- One of three clamps that hold a resolver's stator after it has been turned to its electrical zero.
- Datum: the shaft axis, and the casting's flat rear face.
- The resolver's flange is Ø52, flush with that face. Its body behind the flange is Ø48.
- An M4 thread in the casting at radius 30.3 takes the clamping screw, tightened to 0.8 N m.
- Round the thread the casting is sunk 0.3 mm, from the flange out to radius 33.6. Its flat face goes on to radius 36.8.
- The resolver must turn freely while the screw is loose, and not at all once it is tight.
- Dry, warm space inside the motor.
- 60,000 a year.

Flange and casting are flush and the ground under the screw is sunk, so a flat plate works as a small bridge: it touches only at its two ends. That makes it a plain stamping with one hole and no bends.

The nose reaches 6 mm inward from the screw, to radius 24.3. It covers 1.7 mm of the flange and clears the body by 0.3. The heel reaches 5.5 mm outward and bears on the last 2.2 mm.

At 0.8 N m the screw pulls about 1,000 N, of which the nose gets some 460 N. Its lever of 5.15 mm bends the section beside the Ø4.5 hole, 6.5 x 3 mm, with about 240 MPa. S355 at 3 mm stands that. The nose narrows from 11 to 7 mm.

CAD program (FreeCAD, mm):

```python
"""Resolver cleat.

The origin is on the screw's axis, 30.3 from the shaft axis, level with the casting's flat rear face.
x points away from the shaft, z away from the casting.
"""

import math

import FreeCAD as App
import Part
from FreeCAD import Vector

CLEARANCE = {2.5: 2.9, 3: 3.4, 4: 4.5, 5: 5.5}
CLEAT_T = 3
CLEAT_NOSE, CLEAT_HEEL, CLEAT_HALF = 6, 5.5, 5.5


def mirrored(corners):
    """The corners given, then their mirror images in the x axis."""
    return [*corners, *[(x, -y, *rest) for x, y, *rest in corners[::-1]]]


def outline(corners):
    """A face through corners (x, y, radius)."""
    points = [Vector(x, y, 0) for x, y, radius in corners]
    arcs = []
    for i, (x, y, radius) in enumerate(corners):
        corner = points[i]
        before = (points[i - 1] - corner).normalize()
        after = (points[(i + 1) % len(points)] - corner).normalize()
        half_angle = before.getAngle(after) / 2
        setback = radius / math.tan(half_angle)
        middle = (before + after).normalize() * (radius / math.sin(half_angle) - radius)
        arcs.append((corner + before * setback, corner + middle, corner + after * setback))

    edges = []
    for i, (start, middle, end) in enumerate(arcs):
        edges.append(Part.LineSegment(arcs[i - 1][2], start).toShape())
        edges.append(Part.Arc(start, middle, end).toShape())
    return Part.Face(Part.Wire(edges))


def cleat_corners():
    return mirrored([(-CLEAT_NOSE, CLEAT_HALF - 2, 1), (-2, CLEAT_HALF, 2), (CLEAT_HEEL, CLEAT_HALF, 2)])


cleat = outline(cleat_corners()).extrude(Vector(0, 0, CLEAT_T))
cleat = cleat.cut(Part.makeCylinder(CLEARANCE[4] / 2, CLEAT_T + 2, Vector(0, 0, -1)))

result = cleat
Part.show(result)
```
